Behind a robot arm's shoulder motor lie its driver board and cables. The cast barrel is open there for service, and needs a cap.
- The barrel's end face is 138 mm across and its opening 120 mm.
- A machined groove, 122 mm across, runs round the opening between 7 and 10 mm below the face.
- Near the centre, cable loops may stand up to 5 mm out of the face.
- The shoulder swings round with the arm, so the cap mustn't rattle or drop off.
- A technician takes it off and puts it back without undoing screws.
- It should continue the barrel's outline softly, in the arm's silver colour, and keep out dust.

We need 150 a year.

A cap with snap hooks and a hollow dome would need an elaborate mould, and 150 a year don't repay one. I print it in PA12 powder, which is tough enough to flex at the hooks, and paint it silver.

The dome is 138 mm across, flush with the barrel, and 18 mm high with a 17 mm edge radius. Its crown is 2.5 mm thick, which leaves 15.5 mm inside for the cable loops.

A skirt 119.4 mm across enters the opening with 0.3 mm all round. It carries four barbs, each 10 mm wide, that stand 0.5 mm beyond the opening's edge and catch in the groove. The skirt is only 1.4 mm thick, so it gives as they pass. The barbs' backs slope at 45°, so the cap comes off when prised instead of breaking its hooks. They have 0.1 mm of play under the groove's edge, so rattle has to be checked on the moving arm.

CAD program (build123d, mm):

```python
"""Shoulder rear cap. A flat or domed cap with a thin skirt, which gives as its four barbs pass. Their backs slope at 45 degrees, so that it can be prised off."""

import math
from types import SimpleNamespace as Sizes
from build123d import *

CAP_HOOK = 7
CAP_WALL = 2.5
CAP_SKIRT = 1.4
BARB = 0.5
BARB_W = 10
SHOULDER = Sizes(d=138, rear=-84, mouth=45, start=-96, cap=18, opening=120,
                 rows=[(-96, -64, 64, -64, 64, 2), (-84, -64, 64, -69, 64, 2.1), (-58, -64, 64, -79, 57, 2.4), (-32, -63, 63, -81, 43, 2.9), (-10, -60, 60, -80, 38, 3)])


def block(x0, x1, y0, y1, z0, z1):
    return Solid.make_box(x1 - x0, y1 - y0, z1 - z0, Plane((x0, y0, z0)))


def outline(points):
    """A face inside the corners (x, y) or (x, y, radius)."""
    edges, ends = [], []
    for k, p in enumerate(points):
        a, b, c = (Vector(*q[:2]) for q in (points[k - 1], p, points[(k + 1) % len(points)]))
        u, v, r = (a - b).normalized(), (c - b).normalized(), p[2] if len(p) > 2 else 0
        half = math.radians(u.get_angle(v)) / 2
        ends.append((b + u * (r / math.tan(half)), b + v * (r / math.tan(half))))
        if r:
            edges.append(Edge.make_three_point_arc(ends[-1][0], b + (u + v).normalized() * (r / math.sin(half) - r), ends[-1][1]))
    edges += [Edge.make_line(p[1], q[0]) for p, q in zip(ends, ends[1:] + ends[:1]) if (p[1] - q[0]).length > 1e-6]
    face = Face(Wire(edges))
    return face if face.normal_at().Z > 0 else -face


def spun(profile, at=Plane.XY):
    """The solid that a profile of (radius, z) or (radius, z, fillet) sweeps about at's axis."""
    return Solid.revolve(at.location * Plane.XZ.location * outline(profile), 360, Axis(at.origin, at.z_dir))


d = SHOULDER.d
opening = SHOULDER.opening
dome = SHOULDER.cap
dish = 0

r, outer, crest = d / 2, opening / 2 - 0.3, opening / 2 + BARB
inner, hook, tip = outer - CAP_SKIRT, -CAP_HOOK - BARB - 0.1, -CAP_HOOK - 3.4
barbs = spun([(inner, 0.2 - CAP_HOOK), (inner, tip), (outer - 0.4, tip), (crest, hook - 0.4), (crest, hook), (outer, 0.2 - CAP_HOOK)])
cross = block(-r, r, -BARB_W / 2, BARB_W / 2, tip, 0) + block(-BARB_W / 2, BARB_W / 2, -r, r, tip, 0)
with BuildPart() as cap:
    if dome:
        add(spun([(0, 0), (r, 0), (r, dome, dome - 1), (0, dome)]))
        add(spun([(0, -1), (inner, -1), (inner, dome - CAP_WALL, dome - CAP_WALL - 1), (0, dome - CAP_WALL)]), mode=Mode.SUBTRACT)
    else:
        add(spun([(0, 0), (r, 0), (r, 1), (r - 2.5, CAP_WALL + 1), (0, CAP_WALL + 1)]))
    if dish:
        add(spun([(0, CAP_WALL), (dish / 2 - 2, CAP_WALL), (dish / 2 + 2, CAP_WALL + 2), (0, CAP_WALL + 2)]), mode=Mode.SUBTRACT)
    add(spun([(inner, 0), (inner, tip), (outer - 0.4, tip), (outer, hook - 1), (outer, 0)]))
    add((barbs & cross).solids())

result = cap.part
```
